- Job: give one rubber engine mount a firm, threaded seat on an engine bed in a small diesel boat.
- Below: the bed's horizontal aluminium flange, 6 mm thick. Measured from its inboard edge, it is flat from 14 to 90 mm. The mount's centre is at 50 mm. The flange has 12 mm clearance holes under both screws.
- Above: a mount base 166 × 58 mm and 5 mm thick, held by two M10 × 20 screws at 140 mm pitch along the bed. Its slots let it shift 4 mm to either side across the bed, to line up the engine.
- Height: the engine's foot sits 87 mm above the flange. The mount fills 72 mm of that, adjustable by 7 mm either way.
- Load: 2.4 kN up or down, from a quarter of a 283 kg engine set at 3 g plus torque reaction.
- Place: a damp bilge with salt air and some oil.
- Need: 48 a year.

The 6 mm flange alone gives an M10 screw too little thread, so the pad supplies the depth. I cut it from 15 mm 5052 plate, which welds to the aluminium bed. After the 5 mm mount base, a 20 mm screw has exactly 15 mm left, one and a half diameters of thread. The same 15 mm fills the nominal height and leaves the mount's adjustment centred.

At 2.4 kN each screw pulls 1.2 kN. Spread over π × 10 × 15 = 470 mm² of thread, that is under 3 MPa.

The pad is 190 × 60 mm. It supports the whole mount base when that is centred; at the end of its 4 mm shift, 3 mm of the base overhangs one long edge, well away from the screws. The pad leaves 6 mm to the flange's bend and 10 mm to its free edge for welds. The corners are rounded to 8 mm, so the weld can run round them. Both M10 holes are tapped through in a jig at 140 mm pitch. The plate stays bare.

CAD program (OpenSCAD, mm):

```openscad
// Mount pad. X runs along the bed, Z up; the origin is the middle of the underside, 50 mm from the flange's inboard edge.

$fn = 96;

MOUNT_PITCH = 140;
PAD_T = 15;
SIDES = [1, -1];
eps = 0.01;

module rectangle(x0, x1, y0, y1, radius) {
    translate([x0 + radius, y0 + radius])
        offset(r = radius)
            square([x1 - x0 - 2 * radius, y1 - y0 - 2 * radius]);
}

difference() {
    linear_extrude(PAD_T)
        rectangle(-95, 95, -30, 30, 8);

    for (end = SIDES)
        translate([end * MOUNT_PITCH / 2, 0, -eps])
            cylinder(d = 10, h = PAD_T + 2 * eps);
}
```
